This is the lower half of a quadcopter's plug-in battery, about 90 g complete. Datum: centreline, y back from the pack's nose, z up from its underside.

- Upper half: meets this one at z 11.4; 35.6 wide, 78.5 long, 1.0 walls. Its nose is notched from the seam up, 13.4 wide there, for the power socket. The pack is never opened again.
- Contents: two lithium cells, 67 x 31 x 9.1, stacked from y 10.2; a 1 mm upright board at y 6.4, 32.4 wide; on it a micro-USB socket, 7.6 wide, z 8.7 to 11.3, reached from the nose.
- Bay: 36 wide, with rails under the pack at x ±16.3. Behind y 73.5 the pack stands outside.
- Catch: a sill in the body, 20 wide, front face y 71.7, top z -3.5; the opening there is 20.8 wide. Ahead of it the body's floor is at z -6.6; a camera on that floor, 6.5 square, stands up to z -3.2 from y 56.7 to 63.3.

It must click in, stay in at ten times its weight, about 9 N, and come out with one hand. 100,000 a year.

Lithium cells call for a flame-retardant case, and the catch calls for a plastic that bends without cracking. PC-ABS V0 does both, so I mould the latch in one piece with the tray.

The latch is a tongue 20 wide and 1.5 thick under the floor, rooted at y 58. Its barb ends 0.2 ahead of the sill and grips 0.8 behind it. Pressing the ribbed pad 18.4 from the root frees it with about 8 N, at 0.9 % strain. The closed floor above stops the tongue before it can be bent too far. The gap between them, 0.9 at the root and 1.9 at the tip, needs one slide in the mould.

Because the pack stays shut, I weld it: a 0.3 ridge on the rim melts into the upper half, and tabs inside the seam line the halves up and centre the cells. Ribs hold the board upright, and a notch in the nose clears the USB socket. Outside the bay, finger ribs on both sides give a grip for pulling.

CAD program (CadQuery, mm):

```python
"""Battery tray. As moulded: its energy director stands into the lid's rim, where the welder melts it.

The origin is the aircraft's: the pack's nose is at y = -24 and its underside at z = 11.1.
"""

import math
import cadquery as cq

DRAFT = 1.0
SLOPE = math.tan(math.radians(DRAFT))
PLAY = 0.2
PACK_HALF, PACK_Y, PACK_Z, PACK_SEAM_Z, PACK_WALL = 17.8, (-24, 54.5), (11.1, 33.4), 22.5, 1.0
GRIP_Y, GRIP_RIBS, GRIP_PITCH, GRIP_H, GRIP_FLARE = 49.8, 3, 1.6, 1.4, 0.6  # finger ribs on both sides of the head
WELD_RIDGE_H = 0.3  # the 90 degree energy director on the tray's rim
CELL_W = 31
CELL_Y = 19.7
PACK_BOARD_Y = -17.6
CONTACT_W = 13
LATCH_W = 20
LATCH_T = 1.5
LATCH_Y = 34
LATCH_DROP = (1.15, 2)
BARB_Y, BARB_GRIP, SILL_Z, PAD_Y, PAD_RIBS = 47.5, 0.8, 7.6, 50.3, 3


def both(half):
    """A whole outline, anticlockwise, from its right half."""
    return half + [(-x, y, r) for x, y, r in reversed(half) if x > 0]


def moved(corners, inset):
    """The outline with its sides moved inward."""
    sides = []
    for a, b in zip(corners, corners[1:] + corners[:1]):
        way = cq.Vector(b[0] - a[0], b[1] - a[1], 0).normalized()
        sides.append((cq.Vector(a[0] - way.y * inset, a[1] + way.x * inset, 0), way))
    out = []
    for (p, u), (q, v), (_, _, r) in zip(sides[-1:] + sides[:-1], sides, corners):
        turn = u.cross(v).z
        point = p + u * ((q - p).cross(v).z / turn)
        out.append((point.x, point.y, r and max(r - inset * math.copysign(1, turn), 0.3)))
    return out


def ring(corners, z):
    """The closed outline at height z, its corners rounded."""
    points, runs = [cq.Vector(x, y, z) for x, y, _ in corners], []
    for before, here, after, (_, _, r) in zip(points[-1:] + points[:-1], points, points[1:] + points[:1], corners):
        u, v = (before - here).normalized(), (after - here).normalized()
        half = u.getAngle(v) / 2
        reach = r / math.tan(half)
        runs.append((here + u * reach, here + (u + v).normalized() * (r / math.sin(half) - r), here + v * reach, r))
    edges = []
    for (start, middle, end, r), following in zip(runs, runs[1:] + runs[:1]):
        if r:
            edges.append(cq.Edge.makeThreePointArc(start, middle, end))
        edges.append(cq.Edge.makeLine(end, following[0]))
    return cq.Wire.assembleEdges(edges)


def stack(corners, *levels):
    """A straight-sided solid through one outline at several levels, each (z, inset)."""
    wires = [ring(moved(corners, inset), z) for z, inset in levels]
    return cq.Workplane(obj=cq.Solid.makeLoft(wires, True))


def drafted(x, y, width, length, root, tip, slope=SLOPE):
    """A rib, pad or pocket that has this size at z = tip and widens toward z = root."""
    more = 2 * abs(tip - root) * slope
    return (
        cq.Workplane("XY", origin=(x, y, root))
        .rect(width + more, length + more)
        .workplane(offset=tip - root)
        .rect(width, length)
        .loft(ruled=True)
    )


GRIP = [
    (PACK_HALF + n * GRIP_FLARE + out, GRIP_Y + n * GRIP_PITCH, 0)
    for n in range(GRIP_RIBS)
    for out in (PLAY * bool(n), GRIP_H)
]
PACK = both([(PACK_HALF, PACK_Y[0], 1.5), *GRIP, (GRIP[-1][0], PACK_Y[1], 0.9)])
PACK_INSIDE = both([(PACK_HALF, PACK_Y[0], 1.5), (PACK_HALF, PACK_Y[1], 1.5)])


def pack_room(face, wall):
    return stack(PACK_INSIDE, (PACK_SEAM_Z + 1, wall), (face + wall, wall + 0.12))


def pack_window():
    """The notch in the front wall for the USB socket."""
    return drafted(0, PACK_Y[0], 8, 4, PACK_SEAM_Z + 1, PACK_SEAM_Z - 2.9)


def pack_half(face):
    half = (
        stack(PACK, (PACK_SEAM_Z, 0), (face + 0.4, 0.12), (face, 0.45))
        .cut(pack_room(face, PACK_WALL))
        .cut(pack_window())
    )
    x0, x1 = 13.5, PACK_HALF - 0.6
    for y in (PACK_BOARD_Y - 0.65, PACK_BOARD_Y + 1.65):  # ribs before and behind the pack's board
        for side in (1, -1):
            half = half.union(drafted(side * (x0 + x1) / 2, y, x1 - x0, 1, face + 0.6, face + 3.9))
    return half


def latch_top(y):
    root, tip = LATCH_DROP
    return PACK_Z[0] - root - (tip - root) * (y - LATCH_Y) / (PACK_Y[1] - LATCH_Y)


def latch():
    """Root, tongue, barb and ribbed pad; the floor over it has the draft for the mould's slide."""
    floor, end, tip = PACK_Z[0], PACK_Y[1], SILL_Z - BARB_GRIP
    under = lambda y, more=0: (y, latch_top(y) - LATCH_T - more)
    pitch = (end - PAD_Y) / PAD_RIBS
    barb = [under(BARB_Y - 3.5), (BARB_Y - 1, tip), (BARB_Y, tip), under(BARB_Y)]
    pad = [
        point
        for n in range(PAD_RIBS)
        for point in (
            under(PAD_Y + n * pitch, 0.3 * n),
            under(PAD_Y + n * pitch + 0.1, 0.3 * n + 0.7),
            under(PAD_Y + n * pitch + 1, 0.3 * n + 0.7),
        )
    ]
    profile = [
        (LATCH_Y - 2, floor + 0.3),
        under(LATCH_Y - 1.2),
        *barb,
        *pad,
        under(end, 0.9),
        (end, latch_top(end)),
        (LATCH_Y, latch_top(LATCH_Y)),
        (LATCH_Y, floor - 0.25),
        (end - 0.6, floor - 0.05),
        (end - 0.6, floor + 0.3),
    ]
    return cq.Workplane("YZ", origin=(-LATCH_W / 2, 0, 0)).polyline(profile).close().extrude(LATCH_W)


floor, top, middle = PACK_Z[0] + 0.6, PACK_SEAM_Z + 2, PACK_WALL / 2

# inside the seam: they locate the lid for welding and centre the cells
posts = cq.Workplane("XY")
for y in (PACK_Y[0] + 1, CELL_Y, PACK_Y[1] - 1):
    for side in (1, -1):
        posts = posts.add(drafted(side * (CELL_W / 2 + 5.2), y, 10, 5, floor, top, SLOPE * 0.6))
tongues = (
    stack(PACK_INSIDE, (floor, 0.8), (PACK_SEAM_Z, 0.8))
    .union(stack(PACK_INSIDE, (PACK_SEAM_Z, PACK_WALL + 0.05), (top, PACK_WALL + 0.08)))
    .intersect(cq.Workplane(obj=cq.Compound.makeCompound(posts.vals())))
)

director = (
    stack(
        PACK_INSIDE,
        (PACK_SEAM_Z, middle - WELD_RIDGE_H - 0.02),
        (PACK_SEAM_Z + WELD_RIDGE_H, middle - 0.02),
    )
    .cut(
        stack(
            PACK_INSIDE,
            (PACK_SEAM_Z, middle + WELD_RIDGE_H + 0.02),
            (PACK_SEAM_Z + WELD_RIDGE_H, middle + 0.02),
        )
    )
    .cut(
        cq.Workplane("XY", origin=(0, PACK_Y[0] + 0.5, PACK_SEAM_Z))
        .box(CONTACT_W + 2 * PLAY, 3, top - PACK_SEAM_Z, centered=(True, True, False))
    )
)

tray = pack_half(PACK_Z[0]).union(tongues).union(director).union(latch())

result = tray
```
